All cables enter our robot arm through one removable panel at the back of its base. The face there is 70 mm wide and 62 high, with an opening of 52 × 43 mm that has 9 mm corners. From the opening's centre, seen from behind:
- M4 threads in the base at (±27.5, ±23) mm
- a cable gland, M25 × 1.5 with a 28 mm hexagon, at (9, −3)
- a camera socket at (−19.5, −1), on its own 23 mm square plate, with a Ø10 shank behind and M2.5 screws 17 mm apart
- an earth lug with an M4 screw at (−15, 18)

A rubber gasket lies behind the panel. People pull and step on the 17 mm cable. The panel is hosed down (IP67), and must conduct from lug to base. Make 2,000 a year.

The gland decides the thickness. I want its thread in the panel itself, so that it can be changed from outside with no nut to hold, and 5 mm of plate gives 3.3 turns of M25 × 1.5. The same 5 mm keeps the panel stiff on its gasket when the cable is pulled.

It is laser cut from 5052-H32 sheet, which stands coolant well, then tapped and painted. The holes for the M2.5 and M4 threads are drilled, at 2.05 and 3.3 mm, as they are too small to laser cleanly through 5 mm. The metal stays bare under the lug and the screws, for the earth. Six threads run right through the panel, so the gland, the earth screw and the camera's four screws go in with a compound that seals the thread.

At 66 × 56 mm with 5 mm corners it covers the opening by 7 mm at the sides and 6.5 mm above and below. Four 4.5 mm holes pass the fixing screws. The camera's wires go through an 11 mm hole with four M2.5 threads round it. The gland's hexagon clears the camera's plate by 3 mm at a flat and 0.8 mm at a corner.

The part in CadQuery (millimetres):

```python
"""Connector panel."""

import cadquery as cq

CLEARANCE = {2.5: 2.9, 3: 3.4, 4: 4.5, 5: 5.5, 6: 6.6, 8: 9}
BOARD_SCREW = 2.5
PANEL_WIDTH = 66
PANEL_HEIGHT = 56
PANEL_T = 5
PANEL_CORNER = 5
PANEL_SCREWS = [(x, y) for x in (-27.5, 27.5) for y in (-23, 23)]
GLAND_AT, CAMERA_AT, EARTH_AT = (9, -3), (-19.5, -1), (-15, 18)
GLAND_THREAD = 25
SOCKET_SCREWS = 17
SOCKET_WAY = 11


def square(side):
    return [(x * side / 2, y * side / 2) for x in (-1, 1) for y in (-1, 1)]


camera = [(CAMERA_AT[0] + x, CAMERA_AT[1] + y) for x, y in square(SOCKET_SCREWS)]

panel = (
    cq.Workplane("XY")
    .box(PANEL_WIDTH, PANEL_HEIGHT, PANEL_T, centered=(True, True, False))
    .edges("|Z")
    .fillet(PANEL_CORNER)
    .faces(">Z")
    .workplane(origin=(0, 0, PANEL_T))
    .pushPoints([CAMERA_AT])
    .hole(SOCKET_WAY)
    .pushPoints([GLAND_AT])
    .hole(GLAND_THREAD)
    .pushPoints(camera)
    .hole(BOARD_SCREW)
    .pushPoints([EARTH_AT])
    .hole(4)
    .pushPoints(PANEL_SCREWS)
    .hole(CLEARANCE[4])
)

result = panel
```
